A feed wagon hangs from each of its two trolleys through a load cell. Traction must reach the wagon without passing through that cell, and no weight may take the new path. We need the piece that carries it, 120 a year.

Datum is the cell's top face, 76 × 38 mm, with an M24 stud rising from its middle; a jam nut, 36 mm across flats, tightens down towards the cell. The wagon offers a vertical 20 mm pin, 150 mm from the stud's axis. The post that holds this pin ends 8 mm below the datum. The pin runs in a PTFE-lined spherical plain bearing 20 × 35 × 16 with a 12 mm wide outer ring. The stud hangs from a ball joint 52.5 mm above the datum, and the cell's lower end is pinned to the wagon 167.5 mm below it.

Braking gives 2 kN in either direction. The wagon may roll 6° and moves slightly up and down as it is loaded.

A flat link clamped between cell and jam nut does the job: it turns with the stud and pulls on the pin, while the bearing's ball slides on the pin and tilts with the wagon. So weight stays on the cell.

Braking does not leave the cell wholly. The link grips the stud 46.5 mm below its ball joint, so at 2 kN it carries 2 × 220 / 173.5 = 2.5 kN, and the surplus of 0.5 kN returns through the cell as side force. The link cannot cure this, so the cell's designer is asked for a cell that allows 0.54 kN sideways at its lower pin, and the controller's designer for weighing only while the wagon stands.

Strength does not set the size. Beside the bearing seat the section is (55 − 35) × 12 = 240 mm², only 11 MPa at 2.5 kN. The thickness of 12 mm matches the bearing's outer ring, which then sits flush.

The outline is two discs with their tangents: 25 mm radius at the stud, wide enough to back the jam nut, and 27.5 mm at the bearing, which leaves a 10 mm wall. The stud hole is 24.5 mm. The bearing seat is 35 M7, 34.975 to 35.000 mm. A press fit 0.04 mm under size would be too tight: a lined bearing has hardly any clearance to lose, so the ball could bind, and a stiff ball lets the link take weight off the cell. In the widest seat a ring 0.011 mm under size would have play, so retaining compound holds the ring, kept off the lining.

S355 plate is laser-cut; only the bearing seat is reamed, after plating, as zinc would narrow it. Zinc plating protects it, since paint under the jam nut would settle and loosen the clamp.

CAD program (CadQuery, mm):

```python
"""Drag link. Turns with the stud; its ball slides on the wagon's vertical pin, so the wagon can roll and all its weight hangs on the cell."""

import math
import cadquery as cq

HOOP_YS = (400, 2500)
HANGER_YS = (550, 2350)
SEAT_FIT = 0.0125  # the middle of 35 M7, 34.975 to 35.000; reamed after plating
CELL_THREAD = 24
LINK_T = 12
LINK_L = HANGER_YS[0] - HOOP_YS[0]
LINK_SEAT = 35


def teardrop(big, small, length):
    """Two discs, at the origin and at x = length, with their tangents."""
    sin = (big - small) / length
    cos = math.sqrt(1 - sin * sin)
    return (
        cq.Workplane("XY")
        .moveTo(big * sin, -big * cos)
        .lineTo(length + small * sin, -small * cos)
        .threePointArc((length + small, 0), (length + small * sin, small * cos))
        .lineTo(big * sin, big * cos)
        .threePointArc((-big, 0), (big * sin, -big * cos))
        .close()
    )


link = (
    teardrop(25, LINK_SEAT / 2 + 10, LINK_L)
    .moveTo(0, 0)
    .circle((CELL_THREAD + 0.5) / 2)
    .moveTo(LINK_L, 0)
    .circle((LINK_SEAT - SEAT_FIT) / 2)
    .extrude(LINK_T)
)

result = link
```
